Three fans blow forward through a rack switch, and the pressure they build must not leak back around them. This part carries the fans and divides the case. Datum: floor centre, at the plane where the fans seat; y runs rearward, z up.

- Fans: 40 mm square, 47 g each, in front of the datum at x = −102.2, 27.8 and 157.8, z = 20.4. Holes are 32 apart. M3 screws come from the front and reach y = 7.
- The case's sides are at x ±211.9, with a 1 mm radius at the floor.
- The lid comes down to z = 40.8 last, 7 forward of its place, and then slides rearward. Foam pads, 4 wide and 1 thick when squeezed, can seal against it.
- M3 studs stand in the floor at y = 11, x = −167.2, −37.2, 92.8 and 194.
- Free depth behind: 12 near the lid, where its hooks come down, 30 at the floor.
- Pressure: 130 Pa at most.
- 20,000 a year.

130 Pa on this area is only about 2 N, so stiffness is easy and sealing matters more. I use 1 mm galvanised steel, pierced, tapped and blanked in one die, then folded on a brake.

The wall is 423.2 wide, 0.3 clear of each side, with its lower corners cut off to miss the floor's radius. It stops 0.5 under the lid. Three flanges 80 wide are folded rearward at z = 39.8, so a pad on each fills the last 1 mm. The gaps that remain at the sides, between the flanges and in the bend reliefs come to about 170 mm², against 3,200 mm² of fan openings.

Four feet fold rearward too, away from the fans, so the nuts can be reached with the fans already fitted.

Each fan has a 37 mm opening and four drawn, tapped collars. These give the screws 2.1 mm of thread, where the sheet alone has two turns.

The part in CadQuery (millimetres):

```python
"""Fan wall."""

import cadquery as cq

WIDTH = 429
HEIGHT = 43
COVER_T = 1
COVER_R = 0.8
TRAY_T = 1.2
RELIEF = 1.5
TRAY_PLAY = 0.4
FOAM_SQUEEZED = 1
TRAY_W = WIDTH - 2 * (COVER_T + TRAY_PLAY)
TRAY_H = HEIGHT - COVER_T - FOAM_SQUEEZED
COVER_BEND = COVER_R + COVER_T
BLOCK_MID = 27.8
FAN_HOLES = 32
FAN_OPENING = 37
FAN_PITCH_X = 130
FAN_Z = 21.6
FAN_X = [BLOCK_MID + i * FAN_PITCH_X for i in (-1, 0, 1)]
FAN_SCREWS = [(i * FAN_HOLES / 2, k * FAN_HOLES / 2) for i in (-1, 1) for k in (-1, 1)]
FAN_WALL_W, FAN_WALL_H, FAN_WALL_CORNER = TRAY_W - 2 * TRAY_T - 0.6, 40.3, 1.5
BAY_X, BAY_W, FOOT_L, FOOT_HOLE_Y = [x - FAN_PITCH_X / 2 for x in FAN_X], 80, 18, 11  # each bay has a foot, and a padded flange under the lid
FEET = [(x, BAY_W) for x in BAY_X] + [(194, 26)]
WALL_FLANGE = 6
WALL_TOP = TRAY_H - TRAY_T
M3_HOLE = 3.4
COLLAR_H = 1.1
BACK = (True, False, False)

corner = COVER_BEND + COVER_T / 2


def bent(length, width):
    """A strip of the sheet, bent from the wall at the height of corner to a foot on z = 0."""
    return (
        cq.Workplane("YZ")
        .moveTo(0, corner)
        .lineTo(0, COVER_BEND)
        .tangentArcPoint((COVER_BEND, 0), relative=False)
        .lineTo(length, 0)
        .lineTo(length, COVER_T)
        .lineTo(COVER_BEND, COVER_T)
        .tangentArcPoint((COVER_T, COVER_BEND), relative=False)
        .lineTo(COVER_T, corner)
        .close()
        .extrude(width / 2, both=True)
    )


wall = (
    cq.Workplane()
    .box(FAN_WALL_W, COVER_T, FAN_WALL_H, centered=BACK)
    .edges("|Y")
    .edges("<Z")
    .chamfer(FAN_WALL_CORNER)
)

for x, width in FEET:
    relief = cq.Workplane().box(width + 2 * RELIEF, COVER_T, corner, centered=BACK)
    wall = wall.cut(relief.translate((x, 0, 0)))
    wall = wall.union(bent(FOOT_L, width).translate((x, 0, 0)))

for x in BAY_X:
    relief = cq.Workplane().box(BAY_W + 2 * RELIEF, COVER_T, FAN_WALL_H, centered=BACK)
    wall = wall.cut(relief.translate((x, 0, WALL_TOP - corner)))
    wall = wall.union(bent(WALL_FLANGE, BAY_W).mirror("XY").translate((x, 0, WALL_TOP)))

foot_holes = (
    cq.Workplane()
    .pushPoints([(x, FOOT_HOLE_Y) for x, _ in FEET])
    .circle(M3_HOLE / 2)
    .extrude(COVER_T)
)
wall = wall.cut(foot_holes)

fans = [(x, FAN_Z - TRAY_T) for x in FAN_X]
screws = [(x + dx, z + dz) for x, z in fans for dx, dz in FAN_SCREWS]
openings = cq.Workplane("XZ").pushPoints(fans).circle(FAN_OPENING / 2).extrude(-COVER_T)

# extruded and tapped M3 holes
collars = cq.Workplane("XZ").pushPoints(screws).circle((3 + COVER_T) / 2).extrude(-(COVER_T + COLLAR_H))
threads = cq.Workplane("XZ").pushPoints(screws).circle(3 / 2).extrude(-(COVER_T + COLLAR_H))

result = wall.cut(openings).union(collars).cut(threads)
```
